This arm carries one rotor motor of a pocket drone and folds by 119° about an upright 4 mm pin. Take zero on the pin's axis, 4 above the lower lug's seat, with x toward the motor and z up, in mm. The lugs leave z −4 to 4.3. Round the pin, a spring 5.9 across and a cam 6.5 across, with two ears 1.6 wide reaching 7.6 across, must drop in from above and not turn in the arm. The motor's axis is at x 66; its base sits at z 0.6 within a 14.6 mm circle, on three M1.6 screws on an 11 mm circle. The ground is at z −14.2, and the drone stands on this arm. Three 0.7 mm wires run from motor to body. Thrust is 1.3 N; a hand may push the motor sideways with 12 N. Folded, one side lies along the body, whose flank is 5 mm or more from the arm's centre line. Two walls of the body stop the neck: open, on its far side at about x 6; folded, on the side toward the body at about x 7, where the wall's face is 2.3 off the centre line and closes on it at 18° toward the motor. 100,000 a year.

Hinge barrel, beam, motor cup and foot in one piece means moulding with slides. I take nylon with 30 % glass for stiffness, since the hand's push is 12 × 66 = 790 N mm at the hinge.

The beam is D-shaped, 12 mm high, with its flat side toward the folded body. A channel opens on that side, so the wires are laid in and not threaded, and it has a rebate for a 0.9 mm cover. A groove 4.8 mm wide leads them out onto the barrel.

The barrel is 9.6 mm across and 8 high, thinned to fit between the lugs. It opens upward, with slots that stop the cam's ears from turning. That leaves 0.9 mm of wall behind the ears and a 0.9 mm floor for the spring.

The motor sits in an 18 mm cup on a 1.2 mm floor. Below the cup a curved foot reaches the ground, 1.6 mm thick at the top and 1.3 at the tip.

The model, in CadQuery:

```python
"""Rear right arm."""

import math
import cadquery as cq

WALL = 1.1
GAP = 0.05  # bond line, and play of pieces that lie still
DRAFT = math.tan(math.radians(1))
COVE = WALL / 2  # radius of the inside corners between walls
REAR = dict(lug=7.9, length=66.0, cup=18.0, wire=-2.0,
            flat=[(0, 4.6), (11, 1.0)], side=[(-2, -3.6), (12, -8.0), (32, -8.6), (64, -5.2)])
BARREL_D = 9.6
BARREL_H = 8.0
BARREL_FLOOR = 0.9
LUG_T = 2.3
BEAM_H, NECK = 12.0, (15.5, 18.5)
COVER_X, COVER_T, POCKET_X = (12.0, 54.5), 0.9, 6.2
GROOVE_R, GROOVE_W, GROOVE_ANGLE = 4.9, 4.8, 30.0  # from the rear channel out onto the barrel: the motor lead's way past the folded stop
CUP_D, CUP_H, CUP_DEPTH, CUP_FLOOR, CUP_COVER_D = 18.0, 8.0, 3.2, 1.2, 15.6
FOOT_W, FOOT_R = 8.6, 7.3
PIN_D = 4.0
CAM_D = 6.5
EAR_W = 1.6
EAR_R = 3.8
BOLT_R = 5.5


def oblong(x0, x1, y0, y1, r=0.0):
    return [(x0, y0, r), (x1, y0, r), (x1, y1, r), (x0, y1, r)]


def outline(corners, z=0.0, inset=0.0):
    """A closed wire through corners (x, y, radius), moved inward by inset."""
    if sum(a[0] * b[1] - b[0] * a[1] for a, b in zip(corners, corners[1:] + corners[:1])) < 0:
        corners = corners[::-1]
    points, bends = [cq.Vector(x, y, z) for x, y, _ in corners], []
    for k, (p, (_, _, r)) in enumerate(zip(points, corners)):
        u, v = (p - points[k - 1]).normalized(), (points[(k + 1) % len(points)] - p).normalized()
        turn = math.atan2(u.cross(v).z, u.dot(v))
        p = p + cq.Vector(-u.y - v.y, u.x + v.x, 0) * (inset / (1 + math.cos(turn)))
        run = max(r - math.copysign(1, turn) * inset, 0.15) * math.tan(abs(turn) / 2) if r else 0
        bends.append((p - u * run, u, p + v * run, r))
    edges = []
    for (start, way, end, r), following in zip(bends, bends[1:] + bends[:1]):
        if r:
            edges.append(cq.Edge.makeTangentArc(start, way, end))
        edges.append(cq.Edge.makeLine(end, following[0]))
    return cq.Wire.assembleEdges(edges)


def slab(corners, *levels, on=cq.Plane.named("XY")):
    """An outline raised through levels, each a (height, inset): a drafted, stepped or bevelled extrusion."""
    wires = [outline(corners, z, inset) for z, inset in levels]
    return cq.Workplane(obj=cq.Solid.makeLoft(wires, True).moved(on.location))


def lathed(*profile, at=(0, 0)):
    """A round body through (diameter, height) pairs, its axis through a point of the plane."""
    points = [(0, profile[0][1]), *((d / 2, z) for d, z in profile), (0, profile[-1][1])]
    return cq.Workplane("XZ").polyline(points).close().revolve(360, (0, 0, 0), (0, 1, 0)).translate((at[0], at[1], 0))


def rod(d, z0, z1, at=(0, 0), draft=0.0):
    """A cylinder, or a cone that narrows from z0 to z1."""
    return lathed((d, z0), (d - 2 * draft * abs(z1 - z0), z1), at=at)


def between(rows, s):
    """The row at s, on smooth curves that pass through the rows and never overshoot them."""
    steps = [b[0] - a[0] for a, b in zip(rows, rows[1:])]
    rates = [[(v - u) / h for u, v in zip(a, b)] for a, b, h in zip(rows, rows[1:], steps)]
    slopes = [rates[0], *([2 * p * q / (p + q) if p * q > 0 else 0 for p, q in zip(a, b)] for a, b in zip(rates, rates[1:])), rates[-1]]
    k = min(max(sum(r[0] <= s for r in rows) - 1, 0), len(steps) - 1)
    t, h = (s - rows[k][0]) / steps[k], steps[k]
    return [(1 + 2 * t) * (1 - t) ** 2 * a + t * (1 - t) ** 2 * h * p + t * t * (3 - 2 * t) * b + t * t * (t - 1) * h * q
            for a, b, p, q in zip(rows[k], rows[k + 1], slopes[k], slopes[k + 1])]


def stations(rows, count):
    return [between(rows, rows[0][0] + (rows[-1][0] - rows[0][0]) * k / (count - 1)) for k in range(count)]


END = cq.Plane.named("XZ")  # outlines in (x, z), raised along -y


def cam_room(z0, z1, play, draft=0.0):
    """The room for a hinge cam and its two ears."""
    w, r = EAR_W / 2 + play, EAR_R + play
    ears = slab(oblong(-w, w, -r, r, 0.3), (z0, 0), (z1, draft * abs(z1 - z0)))
    return rod(CAM_D + 2 * play, z0, z1, draft=draft).union(ears)


def beam(t=0.0):
    """The arm's D-shaped beam, before its flat side is cut."""
    sections = []
    for x, y in stations(REAR["side"], 12):
        y, h = y + 1.1 * t, BEAM_H / 2 - t
        top = cq.Vector(x, 7, h + 0.04 + 0.1 * t)
        tip = cq.Vector(x, y, 0)
        foot = cq.Vector(x, 7, -h - 0.04 - 0.1 * t)
        sections.append(cq.Wire.assembleEdges([
            cq.Edge.makeBezier([top, cq.Vector(x, y + 0.9, h), cq.Vector(x, y + 0.3, h - 0.1), tip]),
            cq.Edge.makeBezier([tip, cq.Vector(x, y + 0.3, 0.3 - h), cq.Vector(x, y + 1.4, -h), foot]),
            cq.Edge.makeLine(foot, top),
        ]))
    return cq.Workplane(obj=cq.Solid.makeLoft(sections))


def cover_outline(start=COVER_X[0]):
    neck, h = BARREL_H / 2 - WALL, BEAM_H / 2 - WALL - 0.1
    half = [(start, neck, 0.6), (NECK[0] + 0.4, neck, 0.6), (NECK[1] + 0.4, h, 0.6), (COVER_X[1], h, 1)]
    return [*half, *((x, -z, r) for x, z, r in reversed(half))]


def arm_channel():
    """The wire channel that opens to the flat side, with ledges for the cover."""
    flat = REAR["flat"][1][1]
    a = math.radians(GROOVE_ANGLE)
    groove = cq.Plane((0, 0, 0), (math.cos(a), math.sin(a), 0), (math.sin(a), -math.cos(a), 0))
    channel = (
        slab(cover_outline(POCKET_X), (-6.5, -0.05), (9, 0.25), on=END)
        .union(slab(oblong(GROOVE_R, GROOVE_R + 3.5, -GROOVE_W / 2, GROOVE_W / 2, 0.6), (-5, -0.1), (5, 0.1), on=groove))
        .intersect(beam(WALL))
        .union(slab(cover_outline(), (-6.5, -GAP), (COVER_T - flat, -GAP), on=END))
    )
    for x in (24, 37, 50):
        for s in (1, -1):
            channel = channel.cut(slab(oblong(x - 0.5, x + 0.5, s * 2.4, s * 6), (COVER_T - flat, 0.05), (9, -0.1), on=END))
    return channel


def wire_slot():
    return slab(oblong(COVER_X[1] - 0.8, length - 5, REAR["wire"] - 1.5, REAR["wire"] + 1.5, 0.5), (-BEAM_H / 2 - 0.5, -0.1), (rim - 0.9, 0.05))


middle = REAR["lug"] + LUG_T + BARREL_H / 2
length, rim, floor, h = REAR["length"], REAR["cup"] - middle, -middle, BARREL_H / 2
motor, seat = (length, 0), rim - CUP_DEPTH
(x0, y0), (x1, y1) = REAR["flat"]

part = beam().intersect(
    cq.Workplane("XY").polyline([(x0, y0), (x1, y1), (70, y1), (70, -12), (0, -12)]).close().extrude(8, both=True)
)
for points in (
    # the neck passes between the lugs
    [(-5, h), (NECK[0], h), (2 * NECK[1] - NECK[0], BEAM_H - h), (-5, 9)],
    [(-5, -h), (NECK[0], -h), (2 * NECK[1] - NECK[0], h - BEAM_H), (-5, -9)],
    [(length - 12.2, BEAM_H / 2 + 0.5), (length - 8.8, rim - 0.15), (length, rim - 0.15), (length, 9)],
    [(length - 12.5, -BEAM_H / 2 - 0.5), (length - 7.5, rim - CUP_H + 0.15), (length, rim - CUP_H + 0.15), (length, -9)],
):
    part = part.cut(cq.Workplane("XZ").polyline(points).close().extrude(12, both=True))

part = part.union(lathed((BARREL_D - 0.14, -h), (BARREL_D, 0), (BARREL_D - 0.14, h)))
part = part.union(lathed((CUP_D - 0.9, rim - CUP_H), (CUP_D - 0.1, rim - CUP_H + 0.4), (CUP_D, 0), (CUP_D - 0.15, rim), at=motor))

ledge = rim - CUP_H + COVER_T
under = lathed((CUP_COVER_D, ledge - 5), (CUP_COVER_D - 0.1, ledge), (CUP_COVER_D - 0.7, ledge), (CUP_COVER_D - 0.8, seat - CUP_FLOOR), at=motor)
part = part.cut(under.edges(">Z").fillet(CUP_FLOOR / 4))  # as round as the screws' heads allow

foot = (
    rod(CUP_D - 0.06, -0.1, floor, at=motor, draft=DRAFT / 1.5)
    .cut(rod(2 * FOOT_R, 0, floor - 1, at=motor, draft=-DRAFT / 1.5))
    .intersect(slab(oblong(length, length + 12, -FOOT_W / 2, FOOT_W / 2), (floor, 0.5), (0, 0)))
)
part = part.union(foot)

part = part.cut(rod(CUP_D - 2, rim + 1, seat, at=motor, draft=DRAFT).edges("<Z").fillet(COVE))
part = part.cut(
    cq.Workplane("XY", origin=(length, 0, 0))
    .circle(2.2)
    .polarArray(BOLT_R, 0, 360, 3)
    .circle(0.9)
    .extrude(20, both=True)
)
part = part.cut(arm_channel())
part = part.cut(wire_slot())
part = part.cut(cam_room(h + 0.1, BARREL_FLOOR - h, 0.1, DRAFT / 2))  # it opens upward: spring and cam drop in and stay
part = part.cut(lathed((PIN_D + 0.15, -h - 0.1), (PIN_D + 0.15, h - 0.3), (CAM_D + 0.1, h - 0.3), (CAM_D + 0.9, h + 0.1)))

result = part
```
